Each end of a servo motor's stator core needs an insulator that shapes the coils as they are wound. The core has twelve teeth 6 mm wide, a 37.6 mm bore, slots out to 35.8 mm radius and three 2 mm holes at 37.8 mm radius, in line with the teeth at 0, 120 and 240 degrees. Slot liners stand 2.5 mm out of it, and a notch in its rim at 270 degrees sets its turn in the motor. Coils lie between radii of 21.2 and 34.6 mm, and rise from 5.9 mm above the core at the inside to 8.9 at the outside. At one end a board 1.6 thick rests 12.5 mm above the core, located by 1.9 mm holes at 37.3 mm radius, at 45, 165 and 315 degrees. At the other end the motor's end shield is 17 mm from the core at that radius. A bore of 79 mm surrounds the part. The motor runs on 460 V, with cut-outs at 150 °C, and hot resin is poured round it. 20,000 are needed a year.

Windings that may reach 150 °C, and walls under 2 mm, lead me to PPS-GF40, injection moulded. One shape serves both ends, so there is one mould; at the end without a board the posts are idle, and their pegs end 2.9 mm short of the end shield.

- A 1.5 mm floor follows the core's teeth. On each tooth a saddle rises to 3.4 mm, 0.9 above the liners' ends, with edges rounded at 0.9 mm so that the wire bends gently.
- A post 1.7 mm thick at the inner end of each saddle stands 7.5 mm high and keeps the coil off the tooth tip.
- The outer wall is 1.6 mm thick and 9.5 high, just above the coils. A 3 mm gap at each tooth lets the wire's end out.
- Three posts carry the board at 12.5 mm, with 1.6 mm pegs through it.
- Three tapered pegs, 1.76 mm at most, enter the core with play. The coils then hold the cap down. The pegs enter in any of three turns, and only one brings the posts to the board's holes, so the winding fixture must hold the core by its notch and set the cap at that end by its posts.

The model, in CadQuery:

```python
"""End cap."""

from math import cos, radians, sin
import cadquery as cq

TEETH = 12
PITCH = 360 / TEETH
BORE_D, TOOTH_W, TIP_R, TIP_CORNER, SLOT_R, SLOT_MOUTH, SLOT_CORNER = 37.6, 6, 20.8, 0.6, 35.8, 2.3, 0.8
PEG_D = 2
PEG_R = 37.8
CAP_D, CAP_T, CAP_WALL, SADDLE_H, CAP_H = 77.5, 1.5, 1.6, 3.4, 9.5
COIL_FROM = 21.2
COIL_TO = 34.6
GUARD_AT, GUARD_T = COIL_FROM - 0.1, 1.7  # the posts that keep the coils off the tooth tips
BOARD_T = 1.6
BOARD_LIFT = 12.5
POST_R, POST_TURNS, POST_PEG = 37.3, (45, 165, 315), 1.6


def polar(r, angle):
    return r * cos(radians(angle)), r * sin(radians(angle))


def both_halves(half):
    return [*half, *[(x, -y) for x, y in reversed(half)]]


def flank(along):
    """A point on a tooth's flank, in the slot's own frame."""
    half, w = radians(PITCH / 2), TOOTH_W / 2
    return along * cos(half) + w * sin(half), along * sin(half) - w * cos(half)


def slot_corner():
    half = radians(PITCH / 2)
    return flank((SLOT_R - TOOTH_W / 2 * sin(half)) / cos(half))


MOUTH_CORNER = (BORE_D / 2 + 1, SLOT_MOUTH / 2)
SLOT = both_halves([(BORE_D / 2 - 1, SLOT_MOUTH / 2), MOUTH_CORNER, flank(TIP_R), slot_corner()])
PEGS = [polar(PEG_R, turn) for turn in (0, 120, 240)]


def ring_of(body, start=0):
    """Copies of a body turned about Z, one per tooth."""
    shape = body.val()
    return cq.Workplane("XY").polarArray(0, start, 360, TEETH).eachpoint(lambda loc: shape.moved(loc))


def toothed(outside, bore, thickness):
    slot = (
        cq.Workplane("XY")
        .polyline(SLOT)
        .close()
        .extrude(thickness)
        .edges("|Z")
        .edges(">>X[-2]")
        .fillet(TIP_CORNER)
        .edges("|Z")
        .edges(">X")
        .fillet(SLOT_CORNER)
    )
    ring = cq.Workplane("XY").circle(outside / 2).circle(bore / 2).extrude(thickness)
    return ring.cut(ring_of(slot, PITCH / 2))


def make_end_cap():
    cap = toothed(CAP_D, BORE_D + 0.6, CAP_T)
    top = cq.Workplane("XY", origin=(0, 0, CAP_T))

    # a saddle under each coil and a post inside it
    saddle = (
        cq.Workplane("XY", origin=(GUARD_AT - GUARD_T / 2, 0, CAP_T))
        .box(
            COIL_TO + 0.5 - GUARD_AT + GUARD_T / 2,
            TOOTH_W,
            SADDLE_H - CAP_T,
            centered=(False, True, False),
        )
        .edges("|X and >Z")
        .fillet(0.9)
    )
    guards = (
        top.polarArray(GUARD_AT - GUARD_T / 2, 0, 360, TEETH)
        .rect(GUARD_T, TOOTH_W)
        .extrude(CAP_H - CAP_T - 2, taper=1)
    )
    cap = cap.union(ring_of(saddle)).union(guards)

    # outer wall, with a gap at each tooth for the wire's end
    wall = (
        cq.Sketch()
        .circle(POST_R + CAP_WALL / 2)
        .circle(POST_R - CAP_WALL / 2, mode="s")
        .parray(POST_R, 0, 360, TEETH)
        .rect(4, 3, mode="s")
        .reset()
    )
    cap = cap.union(top.placeSketch(wall).extrude(CAP_H - CAP_T, taper=1))

    posts = top.pushPoints([polar(POST_R, turn) for turn in POST_TURNS])
    cap = cap.union(
        posts.eachpoint(lambda loc: cq.Solid.makeCone(1.4, 1.25, BOARD_LIFT - CAP_T).moved(loc))
    )
    cap = cap.union(posts.circle(POST_PEG / 2).extrude(BOARD_LIFT - CAP_T + BOARD_T))

    pegs = (
        cq.Workplane("XY", origin=(0, 0, -3))
        .pushPoints(PEGS)
        .eachpoint(lambda loc: cq.Solid.makeCone(PEG_D / 2 - 0.2, PEG_D / 2 - 0.12, 3).moved(loc))
    )
    return cap.union(pegs)


result = make_end_cap()
```
